Where one 30 mm square bar butts at right angles on the side of another, their faces lie flush. This part ties the two together across that face and keeps them square.

Take as datum the middle of the through bar's face, on the butting bar's centre line. The butting bar begins 15 mm from it. Both bars have an 8 mm slot down the middle of the face. In each slot sits a double M6 nut, 36 mm long with its threads 20 mm apart. The through bar's nut is centred on the datum.

The worst joint in the frame bends with 33 N m in the plane of the face. A corner bracket shares it; allow 20 N m for this part. Stay inside the 30 mm width of the bars, as other parts lie against their sides. Outdoor use, 1,200 a year.

A flat T does this: two screws in each bar, so neither can turn. It is laser-cut from 3 mm 5052-H32, tumbled and anodised, with no bend and no tool.

The holes are 6.6 mm. Two lie 10 mm each side of the datum. The other two are at 27 and 47 mm along the stem, which puts the butting bar's nut between 19 and 55 mm, wholly inside that bar.

Arms and stem are 18 mm wide, well within the 30 mm faces. At a stem hole the section modulus in the plane is about 154 mm³, so 20 N m gives 130 MPa, against a yield of about 190 MPa. The same moment puts 20 N m / 20 mm = 1,000 N on each screw, or 56 MPa on the edge of its hole. All corners, inside ones too, have a 4 mm radius, which keeps the stress down where stem meets arms.

The part in build123d (millimetres):

```python
"""Tee plate. Its origin is in the middle of its thickness, 1.5 mm above the datum on the bar's face; X runs along the through bar, Y along the stem."""

from build123d import *

M6_HOLE = 6.6
M8_HOLE = 8.4
JOINT_T, JOINT_EDGE, JOINT_R, PAIR, STEM_AT = 3, 9, 4, 20, 37
bar_at = 0
eye = False

with BuildPart() as part:
    with BuildSketch() as blank:
        with Locations((bar_at, 0)):
            Rectangle(PAIR + 2 * JOINT_EDGE, 2 * JOINT_EDGE)
        Rectangle(2 * JOINT_EDGE, STEM_AT + PAIR / 2 + JOINT_EDGE, align=(Align.CENTER, Align.MIN))
        fillet(blank.vertices(), JOINT_R)
        with Locations([(bar_at + k * PAIR / 2, 0) for k in (-1, 1)] + [(0, STEM_AT + k * PAIR / 2) for k in (-1, 1)]):
            Circle(M6_HOLE / 2, mode=Mode.SUBTRACT)
        if eye:
            with Locations((PAIR, 0)):
                Circle(M8_HOLE / 2, mode=Mode.SUBTRACT)
    extrude(amount=JOINT_T / 2, both=True)

result = part.part
```
